This piece is barrel, rod housing and mount of a small air cylinder (1.05 MPa proof, 5,000 a year, other strokes to follow), at most 17 mm high and 27 wide. Measured from its front face along the rod, it holds a pressed ring (9.05 across, 1.6 deep), a 4 x 7 x 2 rod seal from 2.6, a 4 x 7 x 4 bush ending at 15, a 9.6 mm piston whose rubber seal sweeps 20.7 to 47.7 in a 10 mm bore, and a cover with a 9.9 mm nose from 54, sealed in the bore by an O-ring at 55.8, and an 11.9 mm flange from 58 to 59 behind which a 12 x 1 retaining ring snaps; 9 mm beside the axis a 2.9 mm rod reaches 33.2 through a 3 x 4.5 x 4 bush. M3 screws cross at 7 (a pair 11 apart from above, a pair 9 apart from the side) or enter the rear 18 apart, two M5 fittings with 4 mm studs enter one narrow side, and 4 mm round switches lie flush along the bore.

The switches need undercut grooves over the full length, and other strokes share the section, so I extrude it in 6063-T6: 24 x 15 mm, with four 4.2 mm grooves behind 3.4 mm throats. The thinnest wall with pressure on one side is 0.6 mm, between the rod seal's seat and the recess for an M3 screw's head: 1.05 x 3.5 / 0.6 = 6.1 MPa at proof.

The length is 61 mm, which leaves 0.9 mm of land behind the ring groove. The bore is honed and hard anodised for the sliding seal. A taper from 10.8 mm leads the seals in.

The ports sit at 16.5 and 51 mm. Their 1.5 mm drillings, at 16.5 and 52.2, lie outside the seal's sweep. A shallow 10.5 mm relief keeps the rear one from cutting the seal at assembly.

The side rod's hole is 35 mm deep and vented into a lower groove. Only 0.33 mm is left between it and the upright M3 hole; no pressure acts there.

The model, in CadQuery:

```python
"""Body."""

import math
import cadquery as cq

BORE = 10
STROKE = 25
TRAVEL = STROKE + 0.3  # from bumper to bumper; the stroke is held to +1/0
BREAK = 0.2  # broken edges
LEAD = 0.3  # lead-in chamfers
SEAL_LEAD_L, SEAL_LEAD_R = 1.1, 0.4  # 20 degree tapers, wider at the mouth than the seals that they lead in
M3 = (3, 0.5)
M5 = (5, 0.8)
TAP_LEAD, TAP_ROOM = 1.5, 1.5  # pitches: a bottoming tap's tip goes past the full thread, and the flat floor lies below the tip
DRILL_POINT = 140
BODY_L, BODY_W, BODY_H, BODY_R = 61, 24, 15, 0.3
GROOVE_PITCH, GROOVE_THROAT, GROOVE_D, GROOVE_DEPTH, GROOVE_LIP_R = 15, 3.4, 4.2, 4.3, 0.4
MOUNT_X, MOUNT_D, MOUNT_SINK = 7, 3.2, 4
TOP_PITCH, TOP_CBORE_D, TOP_CBORE_DEPTH = 11, 6, 5
SIDE_PITCH = 9
REAR_PITCH, REAR_THREAD = 18, 5  # M3 threads for axial mounting
PORT_XS = (16.5, BODY_L - 10)
PORT_THREAD = 4  # full thread for the longest stud of ISO 16030; the 7 mm wall has no room to tap its port depth of 4.5
PORT_SINK = 5.4
PORT_JET, JET_XS = 1.5, (PORT_XS[0], PORT_XS[1] + 1.2)  # drillings into the chambers
RELIEF_D, RELIEF_W, RELIEF_RAMP = 10.5, 1.6, 0.7  # the piston seal passes the rear drilling unsqueezed on its way in
FRONT_WALL = 15
ROD_HOLE = 4.4
RETAINER_D = 9
RETAINER_FLANGE = 1.6
RETAINER_NOSE = 1
ROD_SEAL_X = RETAINER_FLANGE + RETAINER_NOSE
ROD_SEAL_OD = 7
ROD_SEAL_GROOVE = 2.2
ROD_BUSH_OD = 7
ROD_BUSH_L = 4
REAM_STOCK, REAM_SHORT = 0.2, 0.5  # a reamer ends short of the floor
BUSH_SEAT_SHORT = 0.25  # the bush's chamfer clears this unreamed corner, and its face stops on the floor
GUIDE_Y = 9
GUIDE_HOLE, GUIDE_HOLE_DEPTH = 3.15, 35
GUIDE_BUSH_OD, GUIDE_BUSH_L, GUIDE_BUSH_DRILL = 4.5, 4, 4  # ISO 3547
VENT_X, VENT_Y, VENT_D = 34, 7.8, 1.5
BUMPER_T = 2
SEAT_DEPTH = 1.2
BUMPER_PROUD = BUMPER_T - SEAT_DEPTH
MAGNET_T = 2
MAGNET_PLAY = 0.1  # the magnet's free room along the axis, part of the piston group's length
HOLDER_FLANGE = 2
HOLDER_L = HOLDER_FLANGE + MAGNET_T + MAGNET_PLAY
PISTON_L = 8
HOLDER_X = FRONT_WALL + TRAVEL + BUMPER_PROUD
PISTON_X = HOLDER_X + HOLDER_L
COVER_X = PISTON_X + PISTON_L + BUMPER_PROUD
COVER_SEAT = 12
COVER_L = 5
COVER_FLANGE = 1
CLIP_X = COVER_X + COVER_L
LEDGE_X = CLIP_X - COVER_FLANGE
CLIP_OD = 12.5
CLIP_GROOVE = 1.1


def tap_drill(thread):
    return thread[0] - thread[1]


def tap_depth(thread, length):
    return length + TAP_LEAD * thread[1]


def tap_drill_depth(thread, length):
    return tap_depth(thread, length) + TAP_ROOM * thread[1]


def point_length(d):
    return d / 2 / math.tan(math.radians(DRILL_POINT / 2))


def drilling(d, depth):
    """What a drill takes out below z = 0: full size to the depth, then its point."""
    return (
        cq.Workplane("XZ")
        .polyline([(0, 0), (0, -depth - point_length(d)), (d / 2, -depth), (d / 2, 0)])
        .close()
        .revolve(360, (0, 0, 0), (0, 1, 0))
    )


def extrusion():
    """The extruded section, across (y, z)."""
    top, side = BODY_H / 2, GROOVE_PITCH / 2
    throat = GROOVE_THROAT / 2
    neck = top - GROOVE_DEPTH + GROOVE_D / 2 + math.sqrt((GROOVE_D / 2) ** 2 - throat**2)
    grooves = (
        cq.Workplane("YZ")
        .moveTo(side - throat, top)
        .lineTo(side - throat, neck)
        .threePointArc((side, top - GROOVE_DEPTH), (side + throat, neck))
        .lineTo(side + throat, top)
        .close()
        .extrude(BODY_L)
        .mirror("XZ", union=True)
        .mirror("XY", union=True)
    )
    return (
        cq.Workplane("YZ")
        .rect(BODY_W, BODY_H)
        .extrude(BODY_L)
        .edges("|X")
        .fillet(BODY_R)
        .cut(grooves)
        .edges("|X")
        .filter(lambda e: abs(abs(e.Center().z) - top) < 1e-4 and abs(abs(e.Center().y) - side) < GROOVE_D / 2)
        .fillet(GROOVE_LIP_R)
    )


def front_seats():
    """The retainer's seat, the taper and the rod seal's seat, as (diameter, depth behind the front face)."""
    seal_end = ROD_SEAL_X + ROD_SEAL_GROOVE
    return [(RETAINER_D + 2 * LEAD, 0), (RETAINER_D, LEAD), (RETAINER_D, RETAINER_FLANGE), (ROD_SEAL_OD + 2 * SEAL_LEAD_R, RETAINER_FLANGE),
            (ROD_SEAL_OD, RETAINER_FLANGE + SEAL_LEAD_L), (ROD_SEAL_OD, seal_end), (ROD_HOLE, seal_end)]


front = cq.Workplane(cq.Plane(origin=(0, 0, 0), xDir=(0, 1, 0), normal=(-1, 0, 0)))
rear = cq.Workplane("YZ", origin=(BODY_L, 0, 0))
near = cq.Workplane("XZ", origin=(0, -BODY_W / 2, 0))
far = cq.Workplane(cq.Plane(origin=(0, BODY_W / 2, 0), xDir=(1, 0, 0), normal=(0, 1, 0)))
upper = cq.Workplane("XY", origin=(0, 0, BODY_H / 2))
bush_x, bush_r, bore_r, seat_r = FRONT_WALL - ROD_BUSH_L, ROD_BUSH_OD / 2, BORE / 2, COVER_SEAT / 2

bore_profile = [
    (0, 0),
    # Seats of retainer and rod seal, and the rod's hole
    *[(x, d / 2) for d, x in front_seats()],
    (bush_x, ROD_HOLE / 2),
    # Bush seat
    (bush_x, bush_r - REAM_STOCK / 2),
    (bush_x + BUSH_SEAT_SHORT, bush_r - REAM_STOCK / 2),
    (bush_x + BUSH_SEAT_SHORT, bush_r),
    (FRONT_WALL - LEAD * math.tan(math.radians(30)), bush_r),
    (FRONT_WALL, bush_r + LEAD),
    # Working bore with its taper
    (FRONT_WALL, bore_r - REAM_STOCK / 2),
    (FRONT_WALL + REAM_SHORT, bore_r - REAM_STOCK / 2),
    (FRONT_WALL + REAM_SHORT, bore_r),
    # Relief at the rear drilling
    (JET_XS[1] - RELIEF_W / 2 - RELIEF_RAMP, bore_r),
    (JET_XS[1] - RELIEF_W / 2, RELIEF_D / 2),
    (JET_XS[1] + RELIEF_W / 2, RELIEF_D / 2),
    (JET_XS[1] + RELIEF_W / 2 + RELIEF_RAMP, bore_r),
    (LEDGE_X - SEAL_LEAD_L, bore_r),
    (LEDGE_X, bore_r + SEAL_LEAD_R),
    # Cover seat and ring groove
    (LEDGE_X, seat_r),
    (CLIP_X, seat_r),
    (CLIP_X, CLIP_OD / 2),
    (CLIP_X + CLIP_GROOVE, CLIP_OD / 2),
    (CLIP_X + CLIP_GROOVE, seat_r),
    (BODY_L - LEAD, seat_r),
    (BODY_L, seat_r + LEAD),
    (BODY_L, 0),
]
body = extrusion().cut(cq.Workplane("XY").polyline(bore_profile).close().revolve(360, (0, 0, 0), (1, 0, 0)))

# Guide hole with its bush seat and its vent into a lower groove
for d, depth in ((GUIDE_HOLE, GUIDE_HOLE_DEPTH), (GUIDE_BUSH_DRILL, GUIDE_BUSH_L + REAM_SHORT)):
    body = body.cut(drilling(d, depth).rotate((0, 0, 0), (0, 1, 0), -90).translate((0, GUIDE_Y, 0)))
body = (
    body.copyWorkplane(front)
    .pushPoints([(GUIDE_Y, 0)])
    .cskHole(GUIDE_BUSH_OD, GUIDE_BUSH_OD + 2 * LEAD, 90, GUIDE_BUSH_L)
)
body = body.cut(
    drilling(VENT_D, BODY_H / 2 - VENT_D / 2)
    .rotate((0, 0, 0), (1, 0, 0), 180)
    .translate((VENT_X, VENT_Y, -BODY_H / 2))
)

# Mounting holes
top_points = [(MOUNT_X, -TOP_PITCH / 2), (MOUNT_X, TOP_PITCH / 2)]
side_points = [(MOUNT_X, -SIDE_PITCH / 2), (MOUNT_X, SIDE_PITCH / 2)]
rear_points = [(-REAR_PITCH / 2, 0), (REAR_PITCH / 2, 0)]
body = (
    body.copyWorkplane(upper)
    .pushPoints(top_points)
    .hole(MOUNT_D)
    .pushPoints(top_points)
    .cskHole(TOP_CBORE_D, TOP_CBORE_D + 2 * BREAK, 90, TOP_CBORE_DEPTH)
)
for side in (near, far):
    body = body.copyWorkplane(side).pushPoints(side_points).cskHole(MOUNT_D, MOUNT_SINK, 90, BODY_W / 2)
body = (
    body.copyWorkplane(rear)
    .pushPoints(rear_points)
    .hole(tap_drill(M3), tap_drill_depth(M3, REAR_THREAD))
    .pushPoints(rear_points)
    .cskHole(M3[0], M3[0] + 2 * BREAK, 90, tap_depth(M3, REAR_THREAD))
)

# Air ports
port_points = [(x, 0) for x in PORT_XS]
body = (
    body.copyWorkplane(near)
    .pushPoints(port_points)
    .hole(tap_drill(M5), tap_drill_depth(M5, PORT_THREAD))
    .pushPoints(port_points)
    .cskHole(M5[0], PORT_SINK, 90, tap_depth(M5, PORT_THREAD))
    .pushPoints([(x, 0) for x in JET_XS])
    .hole(PORT_JET, BODY_W / 2)
)

result = body
```
